Ahead of a field robot a small laser sensor looks along the crop row from low down. This part hangs it from the frame. Ten are needed a year. Heights are measured up from the sensor's shoulder.

- Sensor: 0.17 kg, with a round spigot 45.6 mm in diameter and 40 long above the shoulder. An M4 thread enters the spigot from one side at height 20.
- Frame: two upright cheeks, 50 mm apart, with M6 bolts across them at heights 243 and 333. The bolts are tightened fully and must not deform the part.
- The sensor's 5 mm cable leaves upward and should be sheltered from plants.
- Rough ground, rain and wet leaves.

A round tube answers most of this at once: the sensor plugs into its end, and the cable runs up inside. Standard 50 × 2 mm tube in 6061 fits between the cheeks, and its 46 mm bore takes the spigot with 0.4 mm of play. It is sawn, drilled and anodised.

The load is small, so the bolts are the real problem. Pulled tight across a 2 mm wall, they would flatten the tube and come loose again. I open the cross holes to 12.2 mm, so that a 12 mm spacer sleeve as long as the gap can stand between the cheeks and take each bolt's pull. The cable still passes beside the sleeves.

The length is 350 mm, which leaves 17 mm above the upper bolt. A single 4.5 mm hole at height 20 takes the sensor's screw.

The spigot plugs the tube's lower end, so without a drain, water that gets in from above would stand on the sensor, round the cable. I drill a 5 mm hole through the wall that faces the robot, at height 42; the hole's lower edge lies 0.5 mm below the spigot's top, and the water runs out.

CAD program (build123d, mm):

```python
"""Row sensor tube."""

from functools import cache
from build123d import *

ROW_TUBE = (50, 2, 350)
ROW_TUBE_Z = 372
ROW_SCREW_Z = 20
ROW_DRAIN = (5, 42)  # diameter and height; its lower edge lies 0.5 below the top of the sensor's spigot
ROW_BOLT_Z = (615, 705)
CRUSH_SLEEVE = (12, 2.5, 50)
SLEEVE_PLAY = 0.2
DOWN = (Align.CENTER, Align.CENTER, Align.MAX)
CLEAR = {3: 3.4, 4: 4.5, 5: 5.5, 6: 6.6, 8: 9, 10: 11}  # ISO 273


def drill(d, depth, *places, on=Plane.XY):
    """Holes into the piece that is being built, from the plane on."""
    with Locations(*[on.location * Pos(p) for p in places or [(0, 0)]]):
        Cylinder(d / 2, depth, align=DOWN, mode=Mode.SUBTRACT)


def ring(outside, inside):
    with BuildSketch() as section:
        Circle(outside / 2)
        Circle(inside / 2, mode=Mode.SUBTRACT)
    return section.sketch


def cross_holes(d, across, *heights):
    drill(d, across, *[(0, z) for z in heights], on=Plane.YZ.offset(across / 2))


@cache
def make_row_sensor_tube():
    d, wall, length = ROW_TUBE
    with BuildPart() as tube:
        extrude(ring(d, d - 2 * wall), amount=length)
        cross_holes(CRUSH_SLEEVE[0] + SLEEVE_PLAY, d, *[z - ROW_TUBE_Z for z in ROW_BOLT_Z])
        drill(CLEAR[4], 2 * wall, (0, ROW_SCREW_Z), on=Plane.YZ.offset(d / 2))
        drill(ROW_DRAIN[0], 2 * wall, (0, ROW_DRAIN[1]), on=Plane.XZ.offset(d / 2))  # -y faces the robot
    return tube.part


result = make_row_sensor_tube()
```
